- Brings current from the top of a heating coil to a terminal on the cooler back of a furnace door's lining.
- Datum: the coil's axis and top end.
- Coil: upright, 1.2 mm FeCrAl wire, 11.6 mm bore, up to 1,200 °C.
- Way out: a straight horizontal groove in the fibre, 8 mm wide, from the coil's top to 9 mm above it.
- The lining's steel shell has its outer face 111.2 mm from the axis, with a 14 mm hole centred 6 mm above the coil's top.
- On it sits a ceramic bush 13 mm high with a 4.5 mm bore, held by two M3 studs. A pocket in its underside takes an M4 nut, bearing 7 mm from the shell. The cable ends in an M4 ring terminal 1 mm thick.
- Spanner torque and cable pull must not reach the coil.
- 6.1 A at 230 V; terminal at about 220 °C, estimated.
- 360 a year.

The lead must stay much cooler than the coil and end in a firm terminal. Wire of 4 mm does both: it makes (1.2/4)² = 9 % of the element wire's heat per millimetre, and takes an M4 thread directly. FeCrAl welds to the coil and survives beside it.

- **Shape:** one right-angle bend of 6 mm centre-line radius. The long arm lies 6 mm above the coil's end, inside the groove.
- **Weld leg:** 10 mm of straight wire enters the coil and lies against its bore, along the turns to be welded.
- **Long arm:** 111.2 + 24 - 3.8 = 131.4 mm, because the leg stands 3.8 mm off the coil's axis.
- **Thread:** 24 mm, starting at the shell's outer face. Bush, nut, ring terminal and second nut take 13 + 3.2 + 1 + 3.2 = 20.4 mm. The thread also holds a nut in the bush's pocket, so two nuts clamp the lead to the bush and torque stops there.

CAD program (build123d, mm):

```python
"""Lead out. The door's. Origin at the threaded tip; z points level out of the lining, y up."""

import math
from build123d import *

THIN = 1.5
LINER_X = 150
COIL_D = 14
COIL_WIRE = 1.2
COIL_R = 101
COIL_ANGLES = [19 * (k - 3.5) for k in range(8)]
LEAD_D = 4
LEAD_BEND = 6
LEAD_THREAD = 24
WELD_LEG, COIL_BORE = 10, COIL_D - 2 * COIL_WIRE  # the lead reaches into the coil and is welded to its top three turns
INNER_BACK = LINER_X + THIN
LEAD_X, LEAD_Y = (COIL_R * f(math.radians(COIL_ANGLES[-1])) for f in (math.cos, math.sin))
LEAD_LEG_X = LEAD_X + (COIL_BORE - LEAD_D) / 2
LEAD_L = INNER_BACK + LEAD_THREAD - LEAD_LEG_X


def bent_wire(corners, d, radius):
    """Wire along the corners of its centre line."""
    with BuildLine() as path:
        FilletPolyline(*corners, radius=radius)
    with BuildSketch(Plane(path.line @ 0, z_dir=path.line % 0)) as section:
        Circle(d / 2)
    sweep(section.sketch, path.line)


with BuildPart() as p:
    bent_wire([(0, 0, 0), (0, 0, -LEAD_L), (0, -LEAD_BEND - WELD_LEG, -LEAD_L)], LEAD_D, LEAD_BEND)

result = p.part
```
